- This part ends the swing of a large robot's base: it hangs from the turning frame and strikes a fixed lug.
- Datum: the mouth of its socket in the frame, facing down, 288 mm from the swing axis.
- Socket: 40 mm bore, 62 mm deep, chamfered to 41.2 mm over the last millimetre at its mouth. A set screw with a 7 mm dog point enters from the side, 34 mm above the mouth.
- Lug: its top is 68 mm below the mouth, and its striking face runs down to 106 mm. The face is as cast and leans 1°, so it stands out further toward its foot.
- Room: 23 mm all round the socket's axis down to 100 mm below the mouth; fixed ribs begin at 140 mm, with one notch down to 165 mm for removal.
- Load: 9,800 Nm of drive torque, or 34 kN at the lug, without lasting bend. In a full-speed crash, about 6 kJ, it must give way before the cast socket breaks, and must not snap.
- It must come out downward for replacement.
- Factory air, 5 to 50 °C. 1,500 a year.

The pin must be strong enough for the drive and soft enough to bend in a crash. That calls for a tough steel at a controlled hardness: C45, turned, then quenched and tempered to 22 HRC.

The lower part is 42 mm across and 100 mm long, so it overlaps the lug by 32 mm. The lug's face leans 1°, so a straight pin would strike it with its lower edge first, about 99 mm below the socket; the pin springs by only 0.3° or so, too little to lie flat. In the 39.96 mm shank, 34 kN × 99 mm / 6,260 mm³ would give 538 MPa, above the 500 MPa or so at which this steel yields, so the drive could bend the pin for good. Its lowest 32 mm are therefore tapered by 1° a side, from 42 mm to 40.9 mm. Then the two bear evenly, the load acts about 84 mm below the socket, and the stress falls to 456 MPa, just below yield. A harder pin would pass more of a crash into the casting.

The shank is 60 mm long and ground to slip into its socket. The step to 42 mm rests against the mouth and sets the height. With its outer edge broken by 0.5 mm, its flat would end at 41.0 mm, inside the mouth's 41.2 mm chamfer; so the edge is broken by 0.2 mm at most, and the flat reaches 41.6 mm and bears on a ring 0.2 mm wide. The corner between step and shank is where the pin bends most, and a sharp one could start a crack in a crash; it has a 0.5 mm radius, which fits within the mouth's chamfer. A 7.1 mm hole, about 3.5 mm deep, takes the dog point, which keeps the pin from falling or turning. The exposed part is painted and the shank stays bare.

CAD program (build123d, mm):

```python
"""Stop pin, upright as it hangs. Its lower end lies on z = 0, and the mouth of its socket on z = 100."""

import math
from functools import cache
from typing import NamedTuple
from build123d import *

X = Vector(1, 0, 0)
Y = Vector(0, 1, 0)
HERE = Location()


class Turned(NamedTuple):
    """A turned piece from z = 0 upward: (diameter, length) of each step, outside and inside.
    cone: the step that enters a lip seal, its lower (0) or upper (1) end, and the diameter at which the entry cone starts, to DIN 3760."""
    outside: tuple
    inside: tuple = ()
    edge: float = 0.4
    cone: tuple = ()


class Bore(NamedTuple):
    """A hole from `at` along its -z. kind: drill, flat or ream. With thread, d is the thread's size."""
    at: Location
    d: float
    depth: float
    kind: str = "drill"
    thread: float = 0


class Seat(NamedTuple):
    """A milled face or bore: its floor lies on `at`, and it is open along +z. Round, a ring from `inner`, or d by `wide`.
    behind: it lies behind a flange, and is cut from the other side. lead: the length of the lead-in of a bore or spigot that fits.
    root: the radius between its wall and its floor."""
    name: str
    at: Location
    d: float
    high: float
    inner: float = 0
    wide: float = 0
    fit: bool = False
    behind: bool = False
    lead: float = 1
    root: float = 0


CLOSE = 0.02
LEAD_SLOPE = math.tan(math.radians(30))
G_HALF, G_QUARTER, PG9 = 20.955, 13.157, 15.2  # ISO 228 pipe threads, DIN 40430 conduit thread
TAP_DRILL = {3: 2.5, 4: 3.3, 5: 4.2, 6: 5, 8: 6.8, 10: 8.5, 12: 10.2, 16: 14, 20: 17.5, 24: 21, G_QUARTER: 11.8, G_HALF: 19, PG9: 14}
SEAT_CORNER = 9
STOP_PIN_R = 288
STOP_PIN_D = 42
STOP_SHANK = 40
STOP_PIN_Z = 330
STOP_PIN = Turned(((STOP_PIN_D, 100), (STOP_SHANK - 2 * CLOSE, 60)), edge=1)
LUG_OVERLAP, LUG_LEAN = 32, math.tan(math.radians(1))  # the pin is tapered to lie flat on the lug's leaning face
STEP_EDGE, STEP_ROOT = 0.2, 0.5  # the step's flat reaches past the chamfer of the socket's mouth, and its root radius fits within it


def facing(at, way, across=None):
    """A frame at a point, with z along `way`."""
    return Location(Plane(at, across or (Y if abs(way.X) > 0.9 else X), way))


def polar(r, turn):
    return r * math.cos(math.radians(turn)), r * math.sin(math.radians(turn))


def rounded(corners):
    """The circles that round a polygon's corners (u, v, radius), taken anticlockwise."""
    circles = []
    for before, (u, v, r), after in zip(corners[-1:] + corners[:-1], corners, corners[1:] + corners[:1]):
        a, b = ((Vector(*p[:2]) - Vector(u, v)).normalized() for p in (before, after))
        centre = Vector(u, v) + ((a + b).normalized() * r / math.sin(math.radians(a.get_angle(b) / 2)) if r else Vector())
        circles.append((centre.X, centre.Y, math.copysign(r, b.cross(a).Z)))
    return tuple(circles)


def outline(circles, inset=0):
    """The face inside a taut band round circles (u, v, radius), anticlockwise; a negative radius is a hollow."""
    circles = [(Vector(u, v), r - inset) for u, v, r in circles]
    pairs = list(zip(circles, circles[1:] + circles[:1]))
    turns = [math.degrees(math.atan2((d - c).Y, (d - c).X) - math.acos((r - s) / (d - c).length)) for (c, r), (d, s) in pairs]
    edges = []
    for k, ((c, r), (d, s)) in enumerate(pairs):
        if r:
            sweep = (turns[k] - turns[k - 1]) % 360 - 360 * (r < 0)
            edges.append(Edge.make_three_point_arc(*(c + Vector(*polar(r, turns[k - 1] + sweep * f)) for f in (0, 0.5, 1))))
        edges.append(Edge.make_line(c + Vector(*polar(r, turns[k])), d + Vector(*polar(s, turns[k]))))
    return Face(Wire(edges))


def polygon(*corners):
    """A sketch through corners (u, v) or (u, v, radius)."""
    corners = [(*c, 0)[:3] for c in corners]
    area = sum(a[0] * b[1] - a[1] * b[0] for a, b in zip(corners, corners[1:] + corners[:1]))
    return outline(rounded(corners if area > 0 else corners[::-1]))


def oblong(u0, u1, v0, v1, r=0):
    return polygon((u0, v0, r), (u1, v0, r), (u1, v1, r), (u0, v1, r))


def disc(u, v, d):
    return Face(Wire.make_circle(d / 2, Plane((u, v, 0))))


def spin(profile, at=HERE, mode=Mode.ADD):
    """Revolves corners (r, z) or (r, z, radius) about the z of `at`."""
    return revolve(at * (Plane.XZ * polygon(*profile)), Axis.Z.located(at), mode=mode)


def pad(sketch, z0, z1, at=HERE, draft=0, edge=0, mode=Mode.ADD):
    """Extrudes a sketch from z0 to z1 of `at`; it narrows by its draft and is rounded at z1."""
    face = Pos(0, 0, z0) * sketch
    if (face.normal_at().Z > 0) != (z1 > z0):
        face = -face
    solid = extrude(face, abs(z1 - z0), mode=Mode.PRIVATE).solid()
    if draft:
        walls = [f for f in solid.faces() if abs(f.normal_at().Z) < 0.5]
        solid = solid.draft(walls, Plane((0, 0, z0), z_dir=(0, 0, z1 - z0)), draft)
    if edge:
        solid = solid.fillet(edge, solid.edges().group_by(Axis.Z)[-1 if z1 > z0 else 0])
    solid = at * solid
    if mode != Mode.PRIVATE:
        add(solid, mode=mode)
    return solid


def cutter(cut):
    """The room that a bore or a seat takes."""
    if isinstance(cut, Seat) and cut.wide:
        sketch = oblong(-cut.d / 2, cut.d / 2, -cut.wide / 2, cut.wide / 2, SEAT_CORNER)
        return pad((sketch - disc(0, 0, cut.inner)).face() if cut.inner else sketch, 0, cut.high, cut.at, mode=Mode.PRIVATE)
    if isinstance(cut, Seat):
        wall, other, flare = (cut.inner / 2, cut.d / 2, -LEAD_SLOPE) if cut.inner else (cut.d / 2, 0, LEAD_SLOPE)
        mouth = [(wall, cut.high - cut.lead), (wall + flare * cut.lead, cut.high)] if cut.fit and cut.lead else [(wall, cut.high)]
        return spin([(other, 0), (wall, 0, cut.root), *mouth, (other, cut.high)], cut.at, Mode.PRIVATE)
    r = (TAP_DRILL[cut.d] if cut.thread else cut.d) / 2
    mouth = [(cut.d / 2, 0), (cut.d / 2, -cut.thread), (r, -cut.thread)] if cut.thread else [(r, 0)]
    return spin([(0, 0), *mouth, (r, -cut.depth), (0, -cut.depth - 0.6 * r * (cut.kind != "flat"))], cut.at, Mode.PRIVATE)


def machine(*stages):
    """Cuts seats and bores, one list after the other."""
    for cuts in stages:
        add([cutter(cut) for cut in cuts], mode=Mode.SUBTRACT)


def stepped(steps, edge, sign=1, cone=()):
    """Corners (r, z) along turned steps, with every sharp edge broken. sign is -1 in a bore."""
    points, z = [], 0
    for k, (d, length) in enumerate(steps):
        for end, inward in ((0, 1), (1, -1)):
            drop = run = min(edge, sign * (d - steps[k - inward][0]) / 4) if 0 <= k - inward < len(steps) else edge
            if cone[:2] == (k, end):
                drop, run = (d - cone[2]) / 2, (d - cone[2]) / 2 / LEAD_SLOPE
            at = z + end * length
            points += [(d / 2 - sign * drop, at), (d / 2, at + inward * run)][::inward] if drop > 0.3 else [(d / 2, at)]
        z += length
    return points


def turn(piece, gear=None):
    """Revolves a turned piece. With `gear`, its largest step has those teeth."""
    steps = piece.outside
    if gear:
        pad(teeth(gear), *toothed(piece))
        steps = [(gear.tip - 4.5 * gear.module - 0.5 if d == gear.tip else d, length) for d, length in steps]
    outside = stepped(steps, piece.edge, cone=piece.cone)
    ends = [(0, outside[-1][1]), (0, 0)]
    spin(outside + ends)
    if piece.inside:
        spin(stepped(piece.inside, piece.edge, -1) + ends, mode=Mode.SUBTRACT)


def toothed(piece):
    """From where to where the largest step of a gear blank runs."""
    k = piece.outside.index(max(piece.outside))
    start = sum(length for _, length in piece.outside[:k])
    return start, start + piece.outside[k][1]


def teeth(gear):
    """The outline of involute teeth, of which one points along +x."""
    m, count, slope = gear.module, gear.teeth, math.radians(gear.slope)
    pitch = m * count / 2
    base, root, tip = pitch * math.cos(slope), pitch - m * (1.25 - gear.shift), gear.tip / 2
    half = (m * (math.pi / 2 + 2 * gear.shift * math.tan(slope)) - gear.thinned) / (2 * pitch) + math.tan(slope) - slope

    def flank(k, r, hand):
        roll = math.acos(min(base / r, 1))
        return polar(r, 360 * k / count + hand * math.degrees(half - math.tan(roll) + roll))

    start, edges = max(base, root), []
    arcs = ((start, pitch), (pitch, tip)) if count < 30 else ((start, tip),)
    for k in range(count):
        edges += [Edge.make_three_point_arc(*(flank(k, r, hand) for r in (low, (low + high) / 2, high))) for low, high in arcs for hand in (1, -1)]
        edges += [Edge.make_line(flank(k, root, hand), flank(k, start, hand)) for hand in (1, -1) if start > root]
        edges += [Edge.make_three_point_arc(*(flank(k, tip, hand) for hand in (-1, 0, 1))), Edge.make_line(flank(k, root, 1), flank(k + 1, root, -1))]
    return Face(Wire(edges))


STOP_PIN_AT, DOG_POINT = Pos(-STOP_PIN_R, 0, STOP_PIN_Z - STOP_PIN.outside[0][1]), facing((3.5 - STOP_PIN_R - STOP_SHANK / 2, 0, STOP_PIN_Z + 34), -X)


def turned_piece(piece, gear=None, bores=()):
    with BuildPart() as part:
        turn(piece, gear)
        if bores:
            machine(bores)
    return part.part


STOP_PIN_BORES = [Bore(STOP_PIN_AT.inverse() * DOG_POINT * Pos(0, 0, 4), 7.1, 4)]


@cache
def make_stop_pin():
    (d, low), (shank, high) = STOP_PIN.outside
    r, neck, top, edge = d / 2, shank / 2, low + high, STOP_PIN.edge
    foot = r - LUG_OVERLAP * LUG_LEAN
    with BuildPart() as pin:
        spin([(0, 0), (foot - edge, 0), (foot + edge * LUG_LEAN, edge), (r, LUG_OVERLAP), (r, low - STEP_EDGE), (r - STEP_EDGE, low),
              (neck, low, STEP_ROOT), (neck, top - edge), (neck - edge, top), (0, top)])
        machine(STOP_PIN_BORES)
    return pin.part


result = make_stop_pin()
```
